The drive wheels of an indoor robot have an open recess on their outer side, and this part closes it against dirt and gives the wheel a clean face. The recess is 144 mm across and 23 mm deep, with a flat aluminium web 12 mm thick at the bottom; eight screw heads, 10 mm across and 6 high, stand on the web on a 52 mm circle. Carts pass close by, so nothing may stand more than 3 mm beyond the wheel's face. It turns with the wheel at 150 rpm, takes only knocks and cleaning, and must come off to reach the wheel's screws. Yearly need: 1,600.

At 1,600 a year a small mould pays, and black ABS stands the knocks. The cap is a shallow dome with a 2.5 mm wall and a diameter of 143, which leaves 0.5 mm all round in the recess. Its crown is 24 mm above the web, so it stands 1 mm proud of the wheel.

Three M4 screws on a 100 mm circle hold it, well outside the wheel's own screws. They sit at the bottom of wells that reach down to the web, so tightening them clamps a 2.5 mm floor flat on metal and doesn't pull the dome in.

The wells have 2 mm walls, 1.5° of draft and 1 mm radii inside. The mould parts at the rim and is gated there, where the recess hides the mark.

CAD program (CadQuery, mm):

```python
"""Wheel cap."""

import math
import cadquery as cq


def sin(angle):
    return math.sin(math.radians(angle))


def cos(angle):
    return math.cos(math.radians(angle))


def tan(angle):
    return math.tan(math.radians(angle))


def circle_of(across, count, start=0):
    """Points evenly spaced on a bolt circle."""
    return [(across / 2 * cos(start + 360 * k / count), across / 2 * sin(start + 360 * k / count)) for k in range(count)]


CLEAR = {3: 3.4, 4: 4.5, 5: 5.5, 6: 6.6, 8: 9, 10: 11}  # ISO 273, medium
CAP_D, CAP_T, CAP_RIM, CAP_CROWN, CAP_PCD, CAP_WELL = 143, 2.5, 13, 24, 100, 10
CAP_WELL_T = 2  # the wall round a screw, whose inside corners are rounded by half of it


def cap_dome(inset):
    """The wheel cap's outside, or what lies inset within it; z = 0 is the wheel's web."""
    r, edge, crown = CAP_D / 2 - inset, CAP_CROWN - 4 - inset, CAP_CROWN - inset
    shoulder = (r - (edge - CAP_RIM) * tan(2), edge)
    rounding = 4 - inset

    # the crown's arc is level at the axis and runs through the shoulder
    radius = (shoulder[0] ** 2 + (crown - edge) ** 2) / (2 * (crown - edge))
    base = crown - radius

    # the shoulder's rounding touches the wall at 2 degrees and the crown at lean
    wall = r * cos(2) + (CAP_RIM - base) * sin(2)
    lean = 2 + math.degrees(math.acos((wall - rounding) / (radius - rounding)))
    x, z = (radius - rounding) * cos(lean), base + (radius - rounding) * sin(lean)

    def on_rounding(angle):
        return (x + rounding * cos(angle), z + rounding * sin(angle))

    def on_crown(angle):
        return (radius * cos(angle), base + radius * sin(angle))

    return (
        cq.Workplane("XZ")
        .moveTo(0, CAP_RIM)
        .lineTo(r, CAP_RIM)
        .lineTo(*on_rounding(2))
        .threePointArc(on_rounding((2 + lean) / 2), on_rounding(lean))
        .threePointArc(on_crown((lean + 90) / 2), (0, crown))
        .close()
        .revolve(360, (0, 0, 0), (0, 1, 0))
    )


def cap_wells():
    """The hollows that take the cap's three screws."""
    well = (
        cq.Workplane(obj=cq.Solid.makeCone(CAP_WELL / 2, CAP_WELL / 2 + CAP_CROWN * tan(1.5), CAP_CROWN))
        .faces("<Z").edges().fillet(CAP_WELL_T / 2)
        .union(cq.Workplane("XY").circle(CLEAR[4] / 2).extrude(-CAP_T))
    )
    return (
        cq.Workplane("XY", origin=(0, 0, CAP_T))
        .pushPoints(circle_of(CAP_PCD, 3, 90))
        .eachpoint(lambda loc: well.val().moved(loc), useLocalCoordinates=True)
    )


boss = (
    cq.Workplane(obj=cq.Solid.makeCone(
        CAP_WELL / 2 + CAP_WELL_T,
        CAP_WELL / 2 + CAP_WELL_T + (CAP_CROWN - 3.5) * tan(1.5),
        CAP_CROWN - 3.5,
    ))
    .faces("<Z").edges().fillet(1.5 * CAP_WELL_T)
)
bosses = (
    cq.Workplane("XY")
    .pushPoints(circle_of(CAP_PCD, 3, 90))
    .eachpoint(lambda loc: boss.val().moved(loc), useLocalCoordinates=True)
)

cap = cap_dome(0).cut(cap_dome(CAP_T)).union(bosses)
# the only free curves are where the bosses meet the dome
cap = cap.edges("%BSPLINE").fillet(CAP_WELL_T / 2)
cap = cap.cut(cap_wells())

result = cap
```
